Link the main fuse's outlet to the contactor's inlet in a 48 V cart. Current is 220 A continuous, with short peaks of 440 A.

Both terminals are round posts, 22 mm across, with their tops at the same height and M10 threads 15 mm deep. Starting at the fuse's outlet, the contactor's post lies 112.5 mm to the left and 75 mm to the rear. The fuse's inlet is 85 mm to the left of its outlet and carries another conductor with a round end of 15 mm radius. If the two touched, the fuse would be bypassed.

The bolts are M10 x 16. The cabinet is closed and unventilated, so keep heat low. One per cart, 60 a year.

The posts are 135.2 mm apart and level, so a straight flat bar joins them without bends or crimped lugs. Copper 30 mm wide and 3.04 mm thick has 91 mm² of section. Its resistance between the bolts is about 0.026 milliohm, which makes 1.2 W at 220 A. At the 11 mm bolt holes 58 mm² remain, or 3.8 A/mm².

The width covers the 22 mm posts fully. The fuse's inlet lies 47 mm off the bar's centreline, so 17 mm of air is left to the conductor there. A thickness of 3 mm also leaves 13 mm of the M10 x 16 bolt in a 15 mm thread, so it clamps before it bottoms.

The ends are rounded about the holes. Laser cutting suits 60 a year, and tin plating keeps the contact faces from oxidising.

The part in CadQuery (millimetres):

```python
"""Fuse bar."""

import math
import cadquery as cq

T3 = 3.04
CLEAR = {4: 4.5, 5: 5.5, 6: 6.6, 8: 9, 10: 11, 12: 13.5, 16: 17.5, 20: 22}  # clearance hole
BAR_W = 30
PLUS_Y = 185
FUSE_AT = (-95, 60)
FUSE_POLES = 85
SWITCH_POLES = 50
CONTACTOR_AT = (-165, PLUS_Y - SWITCH_POLES / 2)


def around(centre, offsets, turned=False):
    return [(centre[0] + (b if turned else a), centre[1] + (a if turned else b)) for a, b in offsets]


def poles(centre, apart, turned=False):
    return around(centre, ((-apart / 2, 0), (apart / 2, 0)), turned)


FUSE_OUT = poles(FUSE_AT, FUSE_POLES)[1]
CONTACTOR_IN = poles(CONTACTOR_AT, SWITCH_POLES, True)[0]
holes = (0, math.dist(FUSE_OUT, CONTACTOR_IN))

link = (
    cq.Workplane("XY")
    .center((holes[0] + holes[-1]) / 2, 0)
    .slot2D(holes[-1] - holes[0] + BAR_W, BAR_W)
    .extrude(T3)
    .faces(">Z")
    .workplane(origin=(0, 0, T3))
    .pushPoints([(x, 0) for x in holes])
    .hole(CLEAR[10])
)

result = link
```
